- Two of these earth a gauge's stainless sensor tube to both halves of its aluminium case: 6,000 a year.
- Datum: the tube's level axis, where the port's axis crosses it. The port points down.
- Tube: 28.575 mm outside. Along it, the space from 6.4 to 21.7 mm from the port's axis is free, on each side.
- Case: bare, flat inner faces 18.3 mm to either side of the axis. Ribs leave them flat from 2.9 to 19.1 mm above it. The faces close squarely on the spring.
- The case's floor is 18 mm below the axis; solder tails hang 19.8 mm above it.
- About 3 N on each face, held for years and through bakes at 85 °C.
- The tube is replaceable, so the spring must move to a new one by hand, without tools.

One strip has to grip the tube and press on two faces, so I form it as a bow with a wing at each end. Phosphor bronze conducts and springs well. The strip is 8 × 0.38 mm, stamped and formed, then tin plated.

The bow wraps 210° and is made 0.1 mm tight in radius. Its knees stand 27.3 mm apart, so they snap over the 28.6 mm tube and hold without a fastener. The bow passes under the tube and the wings rise above it, clear of the ribs.

Each wing slopes outward at 30° to a rounded crown, 18.9 mm from the axis when free. The closed case pushes it in by 0.6 mm. I estimate 3 N from that, still to be tested. The crown is 9.2 mm from the knee, so the strip sees 3 × 9.2 / 0.193 mm³ = 143 MPa, well within spring-temper strip.

Bends have a 1.2 mm inside radius, about three thicknesses. A 2 mm tail turns back, keeping the cut edge off the case.

The part in build123d (millimetres):

```python
"""Ground spring. As formed: the bare insides of the shells press each wing in with about 3 N, and its knee on the envelope.
The tube's axis is z, and x points up, away from the port. z = 0 is the middle of the strip's width, 14 mm along the tube from the port's axis, one spring to each side."""

from math import cos, radians, sin
from build123d import *

CASE_D = 41
FACE_WALL = 2.2
FLOOR = CASE_D / 2 - FACE_WALL  # from the seam to the inside of either face
TUBE_D = 28.575
LEAF_T = 0.38
LEAF_W = 8
LEAF_WRAP = 210
LEAF_GRIP = 0.1
LEAF_ANGLE, LEAF_R, LEAF_TAIL, PRELOAD = 30, 1.2, 2, 0.6


def leaf_line():
    """The middle of the ground spring's strip: a bow round the envelope, and at each end a knee, a wing, a crown and a tail."""
    bend, slope = LEAF_R + LEAF_T / 2, radians(LEAF_ANGLE)
    wing_top = FLOOR + PRELOAD - LEAF_T / 2 - bend * (1 - cos(slope))
    with BuildLine() as line:
        bow = CenterArc((0, 0), (TUBE_D + LEAF_T) / 2 - LEAF_GRIP, 180 - LEAF_WRAP / 2, LEAF_WRAP)
        knee = JernArc(bow @ 0, -(bow % 0), bend, LEAF_WRAP / 2 - 90 + LEAF_ANGLE)
        wing = PolarLine(knee @ 1, (wing_top - (knee @ 1).Y) / sin(slope), LEAF_ANGLE)
        crown = JernArc(wing @ 1, wing % 1, bend, -2 * LEAF_ANGLE)
        tail = PolarLine(crown @ 1, LEAF_TAIL, -LEAF_ANGLE)
        mirror([knee, wing, crown, tail], Plane.XZ)
    return line.wire()


path = leaf_line()
with BuildPart() as spring:
    with BuildSketch(Plane(path @ 0, x_dir=(0, 0, 1), z_dir=path % 0)):
        Rectangle(LEAF_W, LEAF_T)
    sweep(path=path)

result = spring.part
```
